The driver of our die cart stands on this part, and the control console is built up from it. Twelve a year.

Positions are from the cart's centre and front. Two lengthwise ribs, each 25 wide, support it from 228 to 253 either side, with tops 285 mm above the ground. They end at 1,805. The console's walls rise at ±253. Its closed front part, from 1,355 to 1,490, holds the electrics, and all their cables drop into the chassis there. The driver stands behind it, up to a gate at 1,840, and his feet need support as far as 1,858.

A presence pedal sits at 90 to the right, 1,640 back. It has two M6 screws, 150 apart across the cart, and one cable from below.

Reckon with 2.4 kN for a heavy driver stepping on hard, wet shoes, and a step below 350 mm.

The plate bridges 456 mm between the ribs. Behind the cable window it is 374 mm deep, so 2.4 kN in the middle gives 2,400 x 456 / 4 / (374 x 10² / 6) = 44 MPa in 10 mm steel. That is well within S355, and the plate is thick enough to weld the console to and to tap for the pedal. Its top is 295 mm above the ground, which leaves room for a mat under the 350 mm limit.

The outline is a plain rectangle, 506 x 514 mm, flush with the ribs' outer faces and running 53 mm past their ends to carry the driver's heels.

A window of 448 x 104 mm lies wholly under the console's closed part. All cables drop through it, and no foot can reach it. The pedal's own cable passes a 22 mm hole for a grommet, between two M6 threads. The laser cuts everything; tapping is the only second step.

The part in CadQuery (millimetres):

```python
"""Operator floor.

x runs from the cart's centre to its left, y from its front back, and z up from the plate's underside, which lies 285 above the ground.
"""

import cadquery as cq

HEAVY = 25
PLATE = 10
RIB_X = 228
GROMMET = 22
MAST_X = RIB_X + HEAVY
STEP_BACK = 1858
DECK_BACK = 1344
DOOR_Y = 1490
FLOOR_WINDOW = (-224, 224, 1380, DOOR_Y - 6)
PEDAL, PEDAL_PITCH = (-90, 1640), 150


def box(x0, x1, y0, y1):
    return cq.Workplane("XY", origin=(x0, y0, 0)).box(x1 - x0, y1 - y0, PLATE, centered=False)


window = box(*FLOOR_WINDOW).edges("|Z").fillet(10)

result = (
    box(-MAST_X, MAST_X, DECK_BACK, STEP_BACK)
    .cut(window)
    .faces(">Z")
    .workplane(origin=(PEDAL[0], PEDAL[1], PLATE))
    .hole(GROMMET)
    .faces(">Z")
    .workplane(origin=(PEDAL[0], PEDAL[1], PLATE))
    .pushPoints([(-PEDAL_PITCH / 2, 0), (PEDAL_PITCH / 2, 0)])
    .hole(6)
)
```
